In a 24 kV switchgear cabinet, a 49 mm copper contact and an 80 × 10 mm copper bar behind it are held together by one M16 screw, and this part is the thread for that screw, cast into an epoxy housing. The bar's rear face rests on it, the screw reaches 20 mm past that face, and the resin begins 1.5 mm behind the face, ends 34 mm behind it and is 132 mm across. It must not turn as the screw is tightened, nor come out when 18 spring fingers of 41 N each slide off the contact, which at a friction of 0.5 pull with 370 N; the bar beside it carries 1,250 A at 50 Hz, and 3,600 pieces are needed a year.

A round insert could spin in the resin under the wrench. Hexagon bar of 32 mm across flats cannot, and it comes in that shape, so the piece is only sawn to length, tapped M16 through and counterbored at the rear, 20 mm across and 1 mm deep. If the thread were left open there, the liquid resin would run into it and block the screw. Before the piece is cast in, a brass disc 20 mm across and 1 mm thick is therefore soft-soldered into the counterbore, tight all round. It lies flush, so the insert takes no more room in the housing. The solder is tin-copper, which melts at 227 °C and so outlasts the curing of the resin.

At 24 mm long it takes the screw's 20 mm with 3 mm to spare before the disc, and leaves 10 mm of resin behind it. Its six sides give about 2,490 mm² of bonded surface, so the fingers' 370 N load the bond with only 0.15 MPa, and no undercut is needed.

The bar bears directly on the brass face. The screw's clamping force therefore runs through metal and does not depend on the resin. Brass is non-magnetic, so the alternating field of the 1,250 A does not heat it as it would steel, and C360 taps cleanly.

The model, in build123d:

```python
"""Box insert."""

from build123d import *

BOX_INSERT_D, BOX_INSERT_L = 32, 24
LID_D, LID_T = 20, 1  # brass disc, soldered flush into the rear end before casting
CUT = Mode.SUBTRACT
WAYS = {"+x": (1, 0, 0), "-x": (-1, 0, 0), "+y": (0, 1, 0), "-y": (0, -1, 0), "+z": (0, 0, 1), "-z": (0, 0, -1)}


def across(axis, at):
    """The sketch plane square to an axis. Its two coordinates are the other axes, in the order x, y, z."""
    return {"x": Plane.YZ.offset(at), "y": Plane.XZ.offset(-at), "z": Plane.XY.offset(at)}[axis]


def discs(diameter, *centres):
    with BuildSketch() as face:
        with Locations(*(centres or [(0, 0)])):
            Circle(diameter / 2)
    return face.sketch


def hexagon(flats):
    with BuildSketch() as face:
        RegularPolygon(flats / 2, 6, major_radius=False)
    return face.sketch


def prism(sketch, axis, start, end, mode=Mode.ADD):
    """Extrudes a sketch along an axis, from start to end."""
    extrude(across(axis, min(start, end)) * sketch, amount=abs(end - start), dir=WAYS["+" + axis], mode=mode)


with BuildPart() as piece:
    prism(hexagon(BOX_INSERT_D), "z", 0, BOX_INSERT_L)
    prism(discs(16), "z", 0, BOX_INSERT_L, CUT)
    prism(discs(LID_D), "z", BOX_INSERT_L - LID_T, BOX_INSERT_L)  # keeps the resin out of the thread

result = piece.part
```
